- Frames a flat keypad on the sloping side of a patient couch's carriage.
- Keypad: 210 x 78 mm, corners of 6 mm radius, 6 mm thick, with keys that rise to 7.5 mm. It is stuck to the same surface. One key is an enable key: the others act only while it is held.
- Surface: painted sheet steel. The flat band between two bends is 99 mm high and much longer than the keypad.
- Staff and bed linen brush along it. A sleeve or hip must not press keys by accident, and nobody should be able to peel the keypad off by its edge.
- Wiped with disinfectant. No screws may show.
- 60 a year.

The frame has to stand higher than the keys, to keep a hip or a sheet off them. The keys end at 7.5 mm. A frame of 8 mm ABS would keep off a sheet, but not a hip: one with a radius of 150 mm sinks 5.3 mm into an opening 79 mm high, and the frame would stand only 0.5 mm over the keys, which is 4.8 mm too little. So it is made of 15 mm ABS, which stands 7.5 mm over the keys and keeps such a hip 2.2 mm clear of them. An elbow can still reach a key, but moves nothing unless the enable key is held too. ABS is light enough to be glued to the painted steel, and no screw shows.

The opening is 211 x 79 mm, half a millimetre larger than the keypad all round. That covers the keypad's edge against fingernails and still lets both be stuck on by hand. But it leaves a gap 0.5 mm wide and 6 mm deep, which no cloth can wipe, so a bead of neutral-curing silicone closes it once both are in place, smoothed to a 3 mm fillet between the keypad's face and the frame. Its corners have the keypad's 6 mm radius.

Outside, the frame measures 250 x 96 mm, with 8 mm corner radii. The height is set by the 99 mm flat band, since glue wouldn't hold over a bend. That leaves 8.5 mm of frame above and below the opening, and 19.5 mm at the ends. A router cuts it from sheet, without a mould, and it is painted. A laser would melt and char ABS this thick, and the fumes contain hydrogen cyanide.

CAD program (build123d, mm):

```python
"""Keypad bezel."""

import math
from build123d import *

KEYPAD = (210, 78, 6)
BEZEL = (250, 96, 15)  # stands 7.5 over the keys: a hip sinks 5.3 into the opening


def outline(points):
    """A closed outline through (u, v), or (u, v, radius) where the corner is rounded."""
    spots, ends, edges = [Vector(p[0], p[1]) for p in points], [], []
    for k, p in enumerate(points):
        here = spots[k]
        if len(p) < 3 or not p[2]:
            ends.append((here, None, here))
            continue
        back, on = (spots[k - 1] - here).normalized(), (spots[(k + 1) % len(spots)] - here).normalized()
        half = math.acos(back.dot(on)) / 2
        ends.append((here + back * (p[2] / math.tan(half)), here + (back + on).normalized() * (p[2] / math.sin(half) - p[2]), here + on * (p[2] / math.tan(half))))
    for (a, mid, b), (nxt, _, _) in zip(ends, ends[1:] + ends[:1]):
        if mid is not None:
            edges.append(Edge.make_three_point_arc(a, mid, b))
        if (nxt - b).length > 1e-6:
            edges.append(Edge.make_line(b, nxt))
    return Face(Wire(edges))


def rect(u0, u1, v0, v1, r=0):
    return outline([(u0, v0, r), (u1, v0, r), (u1, v1, r), (u0, v1, r)])


def prism(axis, start, end, shape, *cuts, mode=Mode.ADD):
    """Sketches a shape less its cut-outs and extrudes it along an axis. Its (u, v) are the other two axes, in their order."""
    low, high = sorted((start, end))
    plane = {"x": Plane.YZ.offset(low), "y": Plane.XZ.offset(-high), "z": Plane.XY.offset(low)}[axis]
    with BuildSketch(plane) as sketch:
        add(shape)
        if cuts:
            add(list(cuts), mode=Mode.SUBTRACT)
    extrude(sketch.sketch, amount=high - low, dir=plane.z_dir, mode=mode)


w, h, t = BEZEL
with BuildPart() as bezel:
    prism("z", 0, t, rect(-w / 2, w / 2, -h / 2, h / 2, 8), rect(-KEYPAD[0] / 2 - 0.5, KEYPAD[0] / 2 + 0.5, -KEYPAD[1] / 2 - 0.5, KEYPAD[1] / 2 + 0.5, 6))

result = bezel.part
```
